The lid of a small pressure pot turns on a hinge at one side. This part hangs from the lid and turns on the hinge pin.

Datum: the pin's axis, with the lid closed.

- Pin 9.95 mm in diameter, in a bracket with a gap 12.4 mm wide. The gap's floor is 11 mm below the axis, its inner end 12.5 mm toward the pot.
- The lid's underside is 44 mm above the axis. It has a slot 12.1 mm wide and 2 mm deep for this part, and an M8 screw from above that reaches 15 mm below the slot's floor.
- Open, the lid must rest between 95 and 105 degrees, with this part lying on the outer edge of the bracket's floor, 12 mm outboard of the axis.
- Pull at 7 bar: 4.4 kN.
- 300 a year, in a workshop with silicone about.

One short bar carries half the lid's lift and also sets how far the lid opens. It is milled from 6061-T6 and powder coated, with its fits masked.

Thickness is 12 mm: 0.4 mm of play in the bracket, and a close fit in the lid's slot, which stops the leaf from twisting on its single screw.

The width sets the opening angle. With 9 mm from axis to side, the side lies on the bracket's edge at 98.9 degrees, safely past upright. The lower end is rounded and clears the gap's floor by 2 mm.

At the pin the section left is (18 - 10) x 12 = 96 mm², so 4.4 kN gives 46 MPa. The top stands 46 mm above the axis, to fill the slot. The M8 hole is 24 mm deep, so the screw cannot bottom, and it ends 17 mm above the pin's hole. It leaves 2 mm of metal at each flat side.

The model, in CadQuery:

```python
"""Hinge leaf."""

import cadquery as cq

LEAD_IN = 0.5
BARREL_TOP = 332
PIVOT_Z = 288
PIVOT_D = 10
LEAF_HALF = 9
LEAF_T, LEAF_SEAT = 12, 2  # the leaf stands in a slot under the lid

top = BARREL_TOP + LEAF_SEAT - PIVOT_Z
leaf = (
    cq.Workplane("XY", origin=(0, 0, -LEAF_HALF))
    .box(2 * LEAF_HALF, LEAF_T, top + LEAF_HALF, centered=(True, True, False))
    .edges("|Y and <Z")
    .fillet(LEAF_HALF - 0.5)
    # A reamed or bored hole with its lead-in.
    .faces("<Y")
    .workplane(origin=(0, 0, 0))
    .cskHole(PIVOT_D, PIVOT_D + 2 * LEAD_IN, 90)
    .faces(">Z")
    .workplane(origin=(0, 0, 0))
    .hole(8, 24)
)

result = leaf
```
